A splined pinion of 5.5 kg on a horizontal gearbox shaft, driving the lift of a gantry robot, must not creep off its shaft. Its outer end has a recess 87 mm in diameter and 10 mm deep around the 70 mm bore, the shaft ends 2 mm below the recess's floor and has a central M12 thread, and a wall passes 15 mm beyond the pinion's end face. The teeth are straight, so there is little axial force, but the drive reverses on every stroke and works in scale dust; 20 are needed a year.

Since the shaft stops 2 mm short of the recess's floor, a disc pulled in by one screw bears on the pinion and not on the shaft. That clamps the pinion against its shoulder with no play to hammer at each reversal.

The disc is 85 mm across, 1 mm clear of the recess all round, and overlaps the 70 mm bore by 7.5 mm. It is 10 mm thick, so it fills the recess and ends flush.

The M12 hole is countersunk. The head lies inside the disc and nothing stands out toward the wall. About 3 mm of full-thickness hole remains below the cone.

It is laser-cut from C45, which is harder under the screw's head than mild steel, then countersunk and blackened. Paint would settle under the clamp.

The model, in CadQuery:

```python
"""Lift pinion washer."""

import cadquery as cq

LIFT = dict(  # gearbox size 220 with a splined shaft DIN 5480, motor with a 180 flange
    washer=85)
WASHER_T = 10
CLEAR = {4: 4.5, 5: 5.5, 6: 6.6, 8: 9, 10: 11, 12: 13.5, 16: 17.5, 20: 22, 24: 26}
SUNK = 2.24  # head of a countersunk screw over its thread, ISO 10642

drive = LIFT

result = (
    cq.Workplane("XY")
    .circle(drive["washer"] / 2)
    .extrude(WASHER_T)
    .faces(">Z")
    .workplane()
    .cskHole(CLEAR[12], SUNK * 12, 90)
)
```
